- Carries the petrol tank in the nose of an unmanned helicopter, and gives a hand hold for lifting the nose with about 100 N.
- Datum: centreline x = 0; y forward from a step in the two frame plates; z = 0 on the plates' lower top edge.
- Frame plates: 80 mm apart inside, 3 mm thick. Behind y = 0 they rise above the shelf; ahead, their tops lie at z = 0 up to y = 130, each with a notch for the strap, 24 mm long and 3.5 mm deep, centred at y = 25.
- Two cross bars, tops at z = 0, with M4 threads at x ±20, y = -7 and 121.
- Tank: 140 mm wide, from y = 1 to a round front of radius 70 centred at y = 46. A sump with round ends, 76 x 24 mm and 7 mm deep, is centred at y = 50.
- A 20 mm strap goes round tank and shelf at y = 25.
- Full tank about 1.3 kg, at up to 2 g.
- A battery lies 12 mm below; it is out when the nose is lifted.
- Wet, with petrol spills. 200 needed yearly.

The tank needs a flat floor with a few openings, so a 3 mm sheet of 6061-T6, laser-cut, does the job without a bend.

The rear tongue is 78 mm wide and passes between the plates to the rear bar. Ahead of the step the shelf widens to 140 mm, so the strap runs straight down the tank's sides and round the shelf's edges. A 78 x 26 mm slot takes the sump with 1 mm round it, which keeps the tank from sliding.

Four 4.5 mm holes match the bars. In front, a 68 x 33 mm opening makes the hand hold. Its two side strips are 12 mm wide, and with their edges rounded have 35.4 mm³ against bending: lifting with 100 N at 40 mm gives 4 N m/35.4 mm³ = 113 MPa, well under the 276 MPa at which the sheet yields. With the battery in place there is no room for fingers.

Edges left square from the laser can cut fingers and chafe the strap that holds the tank. So those of the hand hold, and the shelf's outer edges, which the strap bends round and the hand grips in front, are deburred and rounded to 0.5 mm on both faces. The slot and the screw holes are only deburred.

The model, in CadQuery:

```python
"""Nose shelf."""

import cadquery as cq

SIDES = (1, -1)  # right, left
CLEAR = {3: 3.4, 4: 4.5, 5: 5.5, 6: 6.6}  # ISO 273 clearance holes
GAP, PLATE_T = 80, 3
INNER, OUTER = GAP / 2, GAP / 2 + PLATE_T
BAR, BAR_HOLES = 10, 40
SHELF_REAR_Y = 300
NOSE_Y = 478
SHELF_BARS = (293, 421)
FUEL_Y = 346
FUEL_W = 140
FUEL_H = 124
PICKUP_AT = (-26, 4, FUEL_H)
SUMP = (76, 24, 7)
EDGE_R = 0.5  # for the hand and the strap


def window(xs, ys, radius):
    return (
        cq.Workplane("XY")
        .center(sum(xs) / 2, sum(ys) / 2)
        .rect(abs(xs[1] - xs[0]), abs(ys[1] - ys[0]))
        .extrude(PLATE_T)
        .edges("|Z")
        .fillet(radius)
    )


def outline(points, radius):
    """A plate with rounded corners; a third number gives a corner its own radius."""
    plate = cq.Workplane("XY").polyline([p[:2] for p in points]).close().extrude(PLATE_T)
    for x, y, *own in points:
        corner = cq.selectors.NearestToPointSelector((x, y, PLATE_T / 2))
        plate = plate.edges("|Z").edges(corner).fillet(own[0] if own else radius)
    return plate


def both_sides(points):
    """The right half of an outline, closed by its mirror image."""
    return points + [(-x, *rest) for x, *rest in reversed(points)]


rear = SHELF_BARS[0] - BAR / 2 - SHELF_REAR_Y
part = outline(
    both_sides([
        (INNER - 1, rear, 3),
        (INNER - 1, 12, 0.5),
        (FUEL_W / 2, 12, 3),
        (FUEL_W / 2, FUEL_Y - SHELF_REAR_Y),
        (OUTER + 3, 112),
        (OUTER + 3, NOSE_Y - SHELF_REAR_Y),
    ]),
    12,
)
part = part.cut(window((-34, 34), (131, 164), 12))  # hand hold
part = part.faces("|Z").edges().fillet(EDGE_R)

bar_holes = (
    cq.Workplane("XY")
    .pushPoints([(s * BAR_HOLES / 2, y - SHELF_REAR_Y) for s in SIDES for y in SHELF_BARS])
    .circle(CLEAR[4] / 2)
    .extrude(PLATE_T)
)
sump = (  # the fuel tank's sump sits here
    cq.Workplane("XY")
    .center(0, FUEL_Y + PICKUP_AT[1] - SHELF_REAR_Y)
    .slot2D(SUMP[0] + 2, SUMP[1] + 2)
    .extrude(PLATE_T)
)

result = part.cut(bar_holes).cut(sump)
```
